- Wanted: a cover for the back of a robot's left palm, over a circuit board and its leads. 40 a year.
- Datum: the wrist axis; x to the fingers, y to the thumb, z out of the back of the hand.
- Palm: its top is flat at z 6. Its edge runs through (22, −22), (40.5, −22), (43, −30), (68.5, −39), (76, −19), (81, 0), (81.5, 21.5), (74, 40.5), (47, 31), (47, 21.5) and (22, 21.5).
- M2 threads in the palm at (26.5, −10), (26.5, 16.5), (74, −19.5) and (76, 19.5).
- Leads over the board reach z 12.
- The wrist's lead enters over the edge at x 31, y −22; the thumb's leaves at x 33.5, y 21.5.
- Load: knocks against shelves. It comes off for service.

The outline belongs to the palm; what I choose is the height, the wall and how the cover comes off. It rises 10 mm, to z 16. A 1.8 mm roof puts the inside at 14.2 mm, about 2 mm above the leads.

The side wall is 1.6 mm, and 1.2 mm on the short slant from (40.5, −22) to (43, −30). The rounding thins it to 1.2 mm along the upper edge, and to 0.95 mm on that slant. Printed resin gives such thin walls and the many-cornered edge without a mould, and sands smooth for paint. The upper edges are rounded 2.8 mm, so that they slide off a shelf.

Four posts, 6.6 mm across, stand on the palm and take the M2 screws. The heads are sunk 6 mm, which leaves 4 mm of resin under each and lets short screws do. Knocks at these points go straight into the palm. But over the palm's thread at (74, −19.5) a post would stand 1.4 mm out of the front, and its square top at z 15 could catch on a shelf. So this post and its screw stand at (72.5, −17), inside the rounded edge. I ask the palm's designer to move the thread there too, 1.5 mm towards the wrist and 2.5 mm towards the thumb; the screw fits only a palm with the thread moved. The little finger's lead passes 0.3 mm beside this post, and must lie clear of it when the cover goes on.

Two openings in the lower edge let the wrist's and the thumb's leads through, so the cover lifts off without unplugging them. A shallow seam crosses the top.

The model, in FreeCAD:

```python
"""Left hand back, mirrored from a right one: its thumb side lies at -y, where the brief's datum has +y."""

import FreeCAD as App
import Part
from FreeCAD import Vector
from math import sin, tan

CLEARANCE = 2.4
COUNTERBORE = 4.4
UP = Vector(0, 0, 1)
DOWN = Vector(0, 0, -1)


def outline(corners):
    """A face through corners (x, y, radius), with every corner rounded."""
    marks, edges = [], []
    for k, (x, y, size) in enumerate(corners):
        at = Vector(x, y, 0)
        back = (Vector(*corners[k - 1][:2], 0) - at).normalize()
        on = (Vector(*corners[(k + 1) % len(corners)][:2], 0) - at).normalize()
        half = back.getAngle(on) / 2
        run = size / tan(half)
        crown = at + (back + on).normalize() * (size / sin(half) - size)
        marks.append((at + back * run, crown, at + on * run))
    for (start, crown, end), (onward, _, _) in zip(marks, marks[1:] + marks[:1]):
        edges.append(Part.Arc(start, crown, end).toShape())
        edges.append(Part.LineSegment(end, onward).toShape())
    return Part.Face(Part.Wire(edges))


def pad(face, start, end):
    """Extrudes a face drawn in XY from height start to end."""
    return face.translated(UP * start).extrude(UP * (end - start))


def block(x0, x1, y0, y1, z0, z1):
    return Part.makeBox(x1 - x0, y1 - y0, z1 - z0, Vector(x0, y0, z0))


BEND_FACE = 22
KNUCKLES = {"index": (86, 34, 18), "middle": (92, 11.5, 5), "ring": (89, -11, -8), "little": (81, -33, -21)}  # x, y, splay
THUMB_SWING = (36, 31)
PALM_HEEL = 22
PALM_HIGH = 6
BACK_HIGH = 16
PALM_EDGE = 3
KNUCKLE_GAP = 9.5
HAND_EAR_END = 37.5
HAND_LEAD = (30, 10)
HAND_BACK_BOLTS = [(26.5, -10), (26.5, 16.5), (72.5, -17), (76, 19.5)]  # the third keeps its post inside the rounded edge
BOLT_THICK = BACK_HIGH - PALM_HIGH
BOLT_SINK = 6


def palm_outline(by):
    def tip(name, across):
        x, y, splay = KNUCKLES[name]
        knuckle = App.Placement(Vector(x, y, 0), App.Rotation(UP, splay))
        p = knuckle.multVec(Vector(-KNUCKLE_GAP - by, across, 0))
        return p.x, p.y

    side, r = THUMB_SWING[1] - KNUCKLE_GAP - by, PALM_EDGE + 0.5
    return outline([
        (PALM_HEEL + by, by - BEND_FACE, r - by),
        (HAND_EAR_END + 3 + by / 2, by - BEND_FACE, r + by),
        (43 + by / 2, by - 30, 8 - by),
        (*tip("little", -10 + by), r),
        (*tip("little", 11), r),
        (*tip("ring", 10), r),
        (*tip("middle", 11), r),
        (*tip("index", 10 - by), r),
        (47 + by, 31 - by, r),
        (47 + by, side, r),
        (PALM_HEEL + by, side, r - by),
    ])


def make_right_hand_back():
    back = pad(palm_outline(0), PALM_HIGH, BACK_HIGH)
    back = back.makeFillet(2.8, [e for e in back.Edges if e.CenterOfMass.z > BACK_HIGH - 1e-4])
    back = back.cut(pad(palm_outline(1.6), PALM_HIGH, BACK_HIGH - 1.8))

    bosses = [Part.makeCylinder(6.6 / 2, BOLT_THICK - 1, Vector(x, y, BACK_HIGH - 1), DOWN) for x, y in HAND_BACK_BOLTS]
    back = back.multiFuse(bosses).removeSplitter()

    pockets = [
        block(37.4, 38.6, -40, 40, BACK_HIGH - 0.6, BACK_HIGH),
        block(HAND_LEAD[0] - 3, HAND_LEAD[0] + 5, -BEND_FACE - 1, -BEND_FACE + 3, PALM_HIGH, HAND_LEAD[1] + 2.5),
        block(THUMB_SWING[0] - 5, THUMB_SWING[0], 18, 23, PALM_HIGH, BACK_HIGH - 2.2),
    ]
    for pocket in pockets:
        back = back.cut(pocket)

    # Clearance holes, with their counterbores
    for x, y in HAND_BACK_BOLTS:
        top = Vector(x, y, BACK_HIGH)
        back = back.cut(Part.makeCylinder(CLEARANCE / 2, BOLT_THICK, top, DOWN))
        back = back.cut(Part.makeCylinder(COUNTERBORE / 2, BOLT_SINK, top, DOWN))
    return back.removeSplitter()


part = make_right_hand_back()

result = part.mirror(Vector(0, 0, 0), Vector(0, 1, 0))
Part.show(result)
```
